Eight spring contacts of an RJ45 socket have to reach a circuit board as one unit, in their right places, and stay there while they are soldered and each time a plug presses them. Design the piece that holds them. Two go into each product, so one million a year.

Measure y from the socket's face and z down from the board's underside. The contacts are strip, 0.46 wide and 0.35 thick, at 1.02 mm pitch. Their straight runs lie at z 1.25 (strip centre) from y 6.5 backward. They turn up, with a centreline radius of 1.225, into solder holes at y 8.1 and 10.14 alternately. Forward of y 6.5 they must flex freely. There they bow round, and their legs slope back under the unit as far as y 11, at z 3 and below.

The unit slides along a guide 11.1 wide and 2.05 deep under the board. Each contact is pressed with up to 1.3 N. Flame class V0.

Pushing eight soft-cornered strips into a finished bar would leave their positions loose, so I mould the bar round them. PBT-GF30 V0 stands the heat of soldering and stays stiff.

The bar is 11.0 mm wide, which leaves 0.05 mm a side in the guide, and 1.9 mm thick, which leaves 0.15. It starts at y 6.7, just behind the end of the bend, so the mould can shut on straight strip and the springs in front stay free. The legs would bar the way to the mould's lower half, so they are bent back under the bar only after moulding. It is 4.5 mm long, which leaves about 0.9 mm of plastic behind the farther tails.

The 1.25 mm above the runs takes in the whole upward bend of 1.225 mm, so each tail leaves the top face upright and meets its hole squarely. Under the strip there is still 0.47 mm, and between neighbours 0.56 mm. The upright corners are chamfered by 0.3 mm.

CAD program (CadQuery, mm):

```python
"""Contact holder. A bar that is moulded round the runs of eight contacts. It bears their force.

The solid has y = 0 at the bar's front end (y 6.7 in the brief) and z = 0 at the middle of the runs, with z upward.
TAIL_Z, RUN_Z and BOARD_Z are heights above the underside of the socket's shell.
"""

import cadquery as cq

GAP = 0.05
PITCH = 1.02
PIN_X = {pin: (pin - 4.5) * PITCH for pin in range(1, 9)}
EDGE = 0.3
GUIDE_W = 11.1
STRIP, STRIP_R, LEG_W = 0.35, 1.05, 0.46
TAIL_Z, RUN_Z, KNEE_Y = 14.7, 12.3, 6
ROW_Y = (8.1, 8.1 + 2 * PITCH)  # solder rows of the odd and the even pins
BOARD_Z = 13.55
HOLDER_W, HOLDER_T, HOLDER_Y, HOLDER_L = GUIDE_W - 2 * GAP, 1.9, 6.7, 4.5


def contact(row):
    """A contact's run and solder tail about the plane x = 0"""
    half = STRIP / 2
    bend_y, bend_z = row - half - STRIP_R, RUN_Z + half + STRIP_R  # centre of the bend
    outer = STRIP_R + STRIP
    return (
        cq.Workplane("YZ")
        .moveTo(KNEE_Y, RUN_Z - half)
        .lineTo(bend_y, RUN_Z - half)
        .tangentArcPoint((outer, outer))
        .lineTo(row + half, TAIL_Z)
        .lineTo(row - half, TAIL_Z)
        .lineTo(row - half, bend_z)
        .tangentArcPoint((-STRIP_R, -STRIP_R))
        .lineTo(KNEE_Y, RUN_Z + half)
        .close()
        .extrude(LEG_W / 2, both=True)
    )


def pin_row(pin):
    return ROW_Y[0] if pin % 2 else ROW_Y[1]


holder = (
    cq.Workplane("XY", origin=(0, 0, BOARD_Z - RUN_Z - HOLDER_T))
    .box(HOLDER_W, HOLDER_L, HOLDER_T, centered=(True, False, False))
    .edges("|Z")
    .chamfer(EDGE)
)
for pin, x in PIN_X.items():
    holder = holder.cut(contact(pin_row(pin)).translate((x, -HOLDER_Y, -RUN_Z)))

result = holder
```
